Under a steel plate hangs a bearing housing, 168 mm in diameter, which a thin round heat can of 285 mm outside diameter shields from molten aluminium. Something must hold the can and let it come off downward. Measured down from the plate, the can's rim lies at 55 mm and its three 5.5 mm screw holes at 73 mm, spaced 120 degrees. A grease pipe of 10 mm diameter leaves the housing radially at 45 mm, and a purge-air nozzle with an M10x1 thread must blow in above the rim. The nozzle faces the front; seen from above, the pipe lies 25 degrees anticlockwise from it. The can weighs a few kilograms. Hot fluoride fume surrounds it; eight sets a year.

Hot fume rules out a painted clip, so this is a ring of stainless steel 304, welded under the plate. A laser-cut strip is rolled and seam-welded, which wastes far less than turning a ring of this size.

The bore is 287 mm, which leaves the can 1 mm all round. A ring that is rolled and welded can come out 1 mm out of round, so in a bore of 285.4 mm, with only 0.2 mm all round, the can might jam. The can's screws are M5x10, to pass through its 2 mm wall even where the gap is 2 mm: band, gap and can then take 5 + 2 + 2 = 9 mm. The ring is 88 mm high and overlaps the can by 33 mm. Its 5 mm wall is thick enough for threads: three M5 for the can, six pitches deep, and the M10x1 for the nozzle, five deep. No loose nuts are needed inside.

The nozzle sits 20 mm below the plate. A 12 mm hole at 45 mm passes the grease pipe and clears the can's rim by 4 mm, so the can comes off with both in place.

The model, in CadQuery:

```python
"""Can band: z = 0 is its lower edge, the plate lies on its top at z = 88, and +Y is the front. Heights named _Z count from the floor."""

from math import cos, radians, sin
import cadquery as cq

ROTOR_PLATE_Z = 3295
GREASE_TURN, GREASE_Z, PURGE_TURN, PURGE_Z, PURGE_D = 115, 3250, 90, 3275, 10  # PURGE_D is the nozzle's M10x1 thread
CAN_D = 285
CAN_SCREW_Z = 3222
BAND_T, BAND_H, BAND_ANGLES = 5, 88, (30, 150, 270)


def polar(r, angle, z=0):
    return (r * cos(radians(angle)), r * sin(radians(angle)), z)


def drill(d, depth, point, way):
    """A cylinder from point along way, to cut."""
    plane = cq.Plane(origin=point, xDir=(0, 0, 1), normal=way)
    return cq.Workplane(plane).circle(d / 2).extrude(depth)


BAND_BORE, BAND_Z = CAN_D + 2, ROTOR_PLATE_Z - BAND_H  # 1 all round the can, as a rolled and welded ring isn't quite round

band = cq.Workplane("XY").circle(BAND_BORE / 2 + BAND_T).circle(BAND_BORE / 2).extrude(BAND_H)
for angle in BAND_ANGLES:
    band = band.cut(drill(5, 3 * BAND_T, polar(BAND_BORE / 2 - BAND_T, angle, CAN_SCREW_Z - BAND_Z), polar(1, angle)))
for d, angle, z in ((12, GREASE_TURN, GREASE_Z), (PURGE_D, PURGE_TURN, PURGE_Z)):
    band = band.cut(drill(d, 3 * BAND_T, polar(BAND_BORE / 2 - BAND_T, angle, z - BAND_Z), polar(1, angle)))

result = band
```
